Design one link of a robot's left track: 91 a robot, 91,000 a year. Links hinge to each other at 8.5 mm pitch.

Measure across from the inboard edge, and up or down from the pin line. The ground is 4.3 mm below; the wheels run 1.7 mm above. Two sprocket discs, 2 mm thick, are centred at 1.5 and 31.5 mm. Their tooth gaps have a 1.9 mm radius and push on the hinge line. Wheel discs run at 4.5 to 6.5 and 23.5 to 25.5 mm, with a free gap between them that must guide the track.

The steel pin is 1.5 mm in diameter and 38.6 mm long under a head 2 mm across and 0.4 mm high. Below the head it is knurled for 2.2 mm, to a mean diameter of 1.62 mm and 1.72 mm over the crests. It enters from outboard and must stay in.

Loads: 31 N pull, 28 N sideways. The track may be up to 50 mm wide. It runs dry, without grease.

Dry hinges at this volume point to injection-moulded acetal, with side cores for the pin bores.

The ground rib is also the sprocket's roller: its upper side is a 1.7 mm radius round the pin. The outer teeth pass through a 3.4 mm window, and the inner ones run beside the plate's edge.

Four lugs reach to the next hinge. Two of the wide ones lie under the wheel discs, so the running surface continues across the joint. Shallow pockets thin the wide lugs from 3.4 to 2.2 mm, for even cooling.

Two guide horns, 4.5 mm high, stand 0.5 mm inside the wheel discs, with 4° of draft. If one horn takes all 28 N at mid-height, it sees about 32 MPa.

The rib's bore is 1.55 mm and grips the knurl; the lugs' bores are 1.7 mm and turn freely. The head stops in a seat 0.6 mm deep. An edge tab brings the width to 45 mm. It has twice the lugs' side play, so the lugs take the side force.

The part in CadQuery (millimetres):

```python
"""Left track link. x runs from the pin in the rib to the next pin, y outboard from the inboard edge, z toward the ground."""

import math
import cadquery as cq

PITCH = 8.5
TRACK_W = 45
KNUCKLE_R = 1.7
RIB_H, RIB_TOP_W = 4.3, 2  # from the pin's axis to the ground; width on the ground
RIB_SLOPE_L, RIB_END_H = 3.5, 2.2  # it falls away at both ends
RIB_NOTCHES, NOTCH_W, NOTCH_DEEP, NOTCH_ANGLE = (11, 20, 29), 1.6, 0.6, 70
HINGE_W = 40  # the rest of the width is the edge tab
LUGS = ((4.2, 8.8), (13.4, 18), (22.8, 27.4), (34.2, 36.2))  # across the link, from its inboard edge
LUG_PLAY, SWING_PLAY = 0.2, 0.25
POCKET_DEEP, POCKET_RIM, POCKET_L, POCKET_ANGLE = 1.2, 0.9, 3.6, 82
TAB_FROM, TAB_L, TAB_CORNER = 1.2, 6, 1
TAB_PLAY = 2 * LUG_PLAY  # where the tab passes the next link's knuckle, so that the lugs take the side force
WINDOW_W = 3.4  # for a sprocket tooth
HORN_H, HORN_L, HORN_TIP_L, HORN_T = 4.5, 3.6, 2, 1.8
HORN_PLAY, HORN_DRAFT, HORN_ROOT_R = 0.5, 4, 0.4
PIN_D = 1.5
HEAD_SEAT_D = 2.1
HEAD_SEAT_L = 0.6
BORE_LEAD_IN = 0.15
GRIP_BORE, RUN_BORE = 1.55, 1.7  # in the rib, and in the lugs
RUN_BORE_X = PITCH - (RUN_BORE - PIN_D) / 2  # short by the pin's play in the lugs; its play in the rib adds up to 2.3 to a pulled track, which the idler takes up
WHEEL_Y, SPROCKET_Y = 115, 111  # their inboard faces, from the robot's middle
DISC_T = 2
WHEEL_GAP = 17
SPROCKET_GAP = 28
TRACK_OVERHANG = 0.5  # of the track's inboard edge past the sprocket
TRACK_Y = SPROCKET_Y - TRACK_OVERHANG

r = KNUCKLE_R
lanes = [TRACK_OVERHANG + DISC_T / 2 + k * (SPROCKET_GAP + DISC_T) for k in (0, 1)]
middle = WHEEL_Y + DISC_T + WHEEL_GAP / 2 - TRACK_Y

# the rib, which is also the roller that the teeth push on
link = (
    cq.Workplane("XZ")
    .moveTo(-r, 0)
    .threePointArc((0, -r), (r, 0))
    .lineTo(RIB_TOP_W / 2, RIB_H)
    .lineTo(-RIB_TOP_W / 2, RIB_H)
    .close()
    .extrude(-HINGE_W)
)
notch_end = NOTCH_W / 2 - NOTCH_DEEP / math.tan(math.radians(NOTCH_ANGLE))
rib_cuts = [
    [(0, RIB_END_H), (RIB_SLOPE_L, RIB_H), (0, RIB_H)],
    [(HINGE_W, RIB_END_H), (HINGE_W, RIB_H), (HINGE_W - RIB_SLOPE_L, RIB_H)],
]
for y in RIB_NOTCHES:
    rib_cuts.append([
        (y - NOTCH_W / 2, RIB_H),
        (y - notch_end, RIB_H - NOTCH_DEEP),
        (y + notch_end, RIB_H - NOTCH_DEEP),
        (y + NOTCH_W / 2, RIB_H),
    ])
for points in rib_cuts:
    link = link.cut(cq.Workplane("YZ").polyline(points).close().extrude(r, both=True))

# the plate that the wheels run on, with the sprocket window and the edge tab
plate_l, plate_from = PITCH - r - SWING_PLAY, lanes[0] + WINDOW_W / 2
plate = (
    cq.Workplane("XY", origin=(0, plate_from, 0))
    .rect(plate_l, HINGE_W - plate_from, centered=False)
    .extrude(-r)
)
window = (
    cq.Workplane("XY", origin=(0, lanes[1] - WINDOW_W / 2, 0))
    .rect(PITCH, WINDOW_W, centered=False)
    .extrude(-r)
)
tab_to = TAB_FROM + TAB_L
tab = (
    cq.Workplane("XY")
    .polyline([
        (TAB_FROM, HINGE_W),
        (plate_l, HINGE_W),
        (plate_l, HINGE_W + TAB_PLAY),
        (tab_to, HINGE_W + TAB_PLAY),
        (tab_to, TRACK_W - TAB_CORNER),
        (tab_to - TAB_CORNER, TRACK_W),
        (TAB_FROM + TAB_CORNER, TRACK_W),
        (TAB_FROM, TRACK_W - TAB_CORNER),
    ])
    .close()
    .extrude(-r)
)
link = link.union(plate.cut(window).union(tab))

# the lugs of the next hinge, the three wide ones each with a pocket, and the gaps for the lugs of the link before
for y0, y1 in LUGS:
    lug = (
        cq.Workplane("XZ", origin=(0, y0, 0))
        .moveTo(PITCH, -r)
        .threePointArc((PITCH + r, 0), (PITCH, r))
        .hLine(-plate_l)
        .vLine(-2 * r)
        .close()
        .extrude(y0 - y1)
    )
    gap = (
        cq.Workplane("XY", origin=(0, (y0 + y1) / 2, r + SWING_PLAY))
        .rect(2 * (r + SWING_PLAY), y1 - y0 + 2 * LUG_PLAY)
        .extrude(-PITCH)
    )
    link = link.union(lug).cut(gap)
for y0, y1 in LUGS[:-1]:
    wide = (y1 - y0) / 2 - POCKET_RIM
    narrow = wide - POCKET_L / math.tan(math.radians(POCKET_ANGLE))
    pocket = (
        cq.Workplane("XY", origin=(r + SWING_PLAY + POCKET_RIM, (y0 + y1) / 2, r))
        .polyline([(0, -wide), (POCKET_L, -narrow), (POCKET_L, narrow), (0, wide)])
        .close()
        .extrude(-POCKET_DEEP)
    )
    link = link.cut(pocket)

# two guide horns run between the wheel discs
for s in (-1, 1):
    y = middle + s * (WHEEL_GAP / 2 - HORN_PLAY - HORN_T / 2)
    horn = (
        cq.Workplane("XY", origin=(PITCH / 2, y, -r))
        .rect(HORN_L, HORN_T)
        .workplane(offset=-HORN_H)
        .rect(HORN_TIP_L, HORN_T - 2 * HORN_H * math.tan(math.radians(HORN_DRAFT)))
        .loft()
    )
    root = cq.selectors.BoxSelector(
        (PITCH / 2 - HORN_L / 2 - 0.1, y - HORN_T / 2 - 0.1, -r - 0.01),
        (PITCH / 2 + HORN_L / 2 + 0.1, y + HORN_T / 2 + 0.1, -r + 0.01),
    )
    link = link.union(horn).edges(root).fillet(HORN_ROOT_R)

# the bores of both pins
link = link.cut(cq.Workplane("XZ").circle(GRIP_BORE / 2).extrude(-HINGE_W))
link = link.cut(cq.Workplane("XZ").center(RUN_BORE_X, 0).circle(RUN_BORE / 2).extrude(-HINGE_W))

# the seat of the pin's head, and the bore's lead-in
seat_y = HINGE_W - HEAD_SEAT_L
seat = (
    cq.Workplane("XY")
    .polyline([
        (0, HINGE_W),
        (HEAD_SEAT_D / 2, HINGE_W),
        (HEAD_SEAT_D / 2, seat_y),
        (GRIP_BORE / 2 + BORE_LEAD_IN, seat_y),
        (GRIP_BORE / 2, seat_y - BORE_LEAD_IN),
        (0, seat_y - BORE_LEAD_IN),
    ])
    .close()
    .revolve(360, (0, 0, 0), (0, 1, 0))
)
result = link.cut(seat)
```
